In a toy's track drive a slip clutch protects the gears. This gear is its driven side. Heights in mm from the ramp face of the clutch hub.

- Hub: nylon stem, Ø6.7 at height 0, Ø6.4 at 17.1, where a washer closes it. The gear turns on it only when slipping.
- Dog: an acetal disc, 2.2 high, with three lugs 3 wide that reach radius 8.6. It must turn with the gear and rise 0.8 freely.
- Spring: 12 outside, 9.6 inside, 9.4 high when fitted on the dog; 27 N, 31 N as the dog rises. The gear backs it.
- Next gear: nylon, 32 teeth, module 0.8, unshifted, 22.9 away, at heights 7.9 to 12.5.
- Torque: up to 0.21 N m at 1,540 rpm.
- 100,000 a year, greased for life.

The gear has to drive the dog, house the spring and keep its own place in mesh, so it becomes a cup.

The centre distance gives 25 teeth, 5 mm wide. A skirt reaches from them down to 0.3 mm above the hub. Three slots in it take the dog's lugs, each with at least 0.10 mm of play a side, and run on 0.7 mm past the dog's highest position. At 0.21 N m each lug presses with about 9 N.

The spring bears on a web 1.5 mm thick at height 11.6. A boss inside the coil centres it and also lengthens the bore to 9.5 mm. The teeth lie within that length, so their force doesn't tip the gear. The bore follows the stem's taper with 0.2 mm of clearance.

It is moulded in acetal, which slides well on the nylon stem and against the nylon gear. The dog is acetal too, and that pair drags and wears when dry, so the slots need grease as well. The gate is on the skirt's rim, where nothing bears.

CAD program (build123d, mm):

```python
"""Clutch gear. The hub's ramp face, height 0 in the brief, lies at z = -26.7; heights grow with z."""

import math
from build123d import *

DRAFT = 1
RUNNING = 0.2
THIRDS = 0, 120, 240
POD_MODULE = 0.8
CLUTCH_TEETH = 25
POD_GEAR_W = (-18.6, -13.6)
RAMP_H = 0.8
CLUTCH_FACE, CLUTCH_SEAT, CLUTCH_END = -26.7, -15.1, -9.6       # hub's flange, gear's web, hub's end
STEM_R, SKIRT_R = (3.35, 3.2), (7.1, 8.6)
CLUTCH_DOG_BACK, CLUTCH_LUG_W = CLUTCH_FACE + 2.2, 3
CLUTCH_WIRE = 1.2
CLUTCH_SPRING_D = 12


def sin(angle):
    return math.sin(math.radians(angle))


def cos(angle):
    return math.cos(math.radians(angle))


def tan(angle):
    return math.tan(math.radians(angle))


def polar(radius, angle, at=(0, 0)):
    return at[0] + radius * cos(angle), at[1] + radius * sin(angle)


def box(x0, x1, y0, y1):
    return [(x0, y0), (x1, y0), (x1, y1), (x0, y1)]


def turn(points, angle, at=(0, 0)):
    return [(at[0] + x * cos(angle) - y * sin(angle), at[1] + x * sin(angle) + y * cos(angle)) for x, y in points]


def inset(points, distance):
    """The outline with each side moved inward."""
    corners = [Vector(*p) for p in points]
    sides = list(zip(corners, corners[1:] + corners[:1]))
    hand = math.copysign(1, sum(a.cross(b).Z for a, b in sides))
    normals = [Vector(0, 0, hand).cross(b - a).normalized() for a, b in sides]
    moved = [p + (m + n) * (distance / (1 + m.dot(n))) for p, m, n in zip(corners, normals[-1:] + normals, normals)]
    return [(p.X, p.Y) for p in moved]


def pad(points, z0, z1, slope=DRAFT):
    """A drafted pad or pocket that has the outline at z0 and narrows toward z1."""
    with BuildPart() as part:
        for z in (z0, z1):
            with BuildSketch(Plane.XY.offset(z)):
                Polygon(*inset(points, abs(z - z0) * tan(slope)), align=None)
        loft(ruled=True)
    return part.part


def turned(profile, at=(0, 0)):
    """A body of revolution from (radius, z) corners."""
    with BuildPart() as part:
        with BuildSketch(Plane.XZ):
            Polygon(*profile, align=None)
        revolve(axis=Axis.Z)
    return Pos(*at) * part.part


def cone(at, radius, z0, z1, slope=DRAFT):
    """A drafted round boss or recess that has the radius at z0 and narrows toward z1."""
    return turned([(0, z0), (radius, z0), (radius - abs(z1 - z0) * tan(slope), z1), (0, z1)], at)


def gear_outline(module, teeth, shift=0.0, phase=0.0):
    """Involute teeth of 20 degrees; phase is in pitches, and 0 puts a tooth on the x axis."""
    pitch = module * teeth / 2
    base, root, tip = pitch * cos(20), pitch + module * (shift - 1.25), pitch + module * min(shift + 1, 1.2)
    involute = lambda r: math.degrees(math.sqrt((r / base) ** 2 - 1) - math.acos(base / r))
    half = math.degrees((module * (math.pi / 2 + 2 * shift * tan(20)) - 0.02) / (2 * pitch)) + involute(pitch)
    start = max(base, root)
    flank = [(r, half - involute(r)) for r in (start + (tip - start) * f for f in (0, 0.15, 0.4, 0.7, 1))]
    edges, step = [], 360 / teeth
    for middle in ((k + phase) * step for k in range(teeth)):
        rise, fall = ([polar(r, middle + way * a) for r, a in flank] for way in (-1, 1))
        feet = [polar(root, middle + a) for a in (-flank[0][1], flank[0][1], step - flank[0][1])]
        edges += [Edge.make_spline(rise), Edge.make_line(rise[-1], fall[-1]), Edge.make_spline(fall[::-1]), Edge.make_line(feet[1], feet[2])]
        if root < base:
            edges += [Edge.make_line(feet[0], rise[0]), Edge.make_line(fall[0], feet[1])]
    return Face(Wire(edges))


def teeth_between(z0, z1, *sizes, **more):
    with BuildPart() as part:
        extrude(Pos(0, 0, z0) * gear_outline(*sizes, **more), amount=z1 - z0, dir=(0, 0, 1))
    return part.part


def stem_radius(z):
    return STEM_R[0] + (STEM_R[1] - STEM_R[0]) * (z - CLUTCH_FACE) / (CLUTCH_END - CLUTCH_FACE)


def clutch_lugs(play):
    return [turn(box(SKIRT_R[0] - 1, SKIRT_R[1] + 10 * play, -CLUTCH_LUG_W / 2 - play, CLUTCH_LUG_W / 2 + play), a + 30) for a in THIRDS]


(low, high), skirt, boss = POD_GEAR_W, CLUTCH_FACE + 0.3, CLUTCH_SEAT - 4
bore = lambda z: (stem_radius(z) + RUNNING / 2, z)
with BuildPart() as gear:
    add([teeth_between(low, high, POD_MODULE, CLUTCH_TEETH), cone((0, 0), SKIRT_R[1], low + 0.1, skirt), cone((0, 0), 4.9, high - 0.1, CLUTCH_END)])
    add([cone((0, 0), SKIRT_R[0], skirt, CLUTCH_SEAT)] + [pad(slot, skirt, CLUTCH_DOG_BACK + RAMP_H + 0.7) for slot in clutch_lugs(0.15)], mode=Mode.SUBTRACT)
    add(cone((0, 0), CLUTCH_SPRING_D / 2 - CLUTCH_WIRE - 0.15, CLUTCH_SEAT + 0.1, boss))
    add(turned([(0, boss), bore(boss), bore(CLUTCH_END), (0, CLUTCH_END)]), mode=Mode.SUBTRACT)

result = gear.part
```
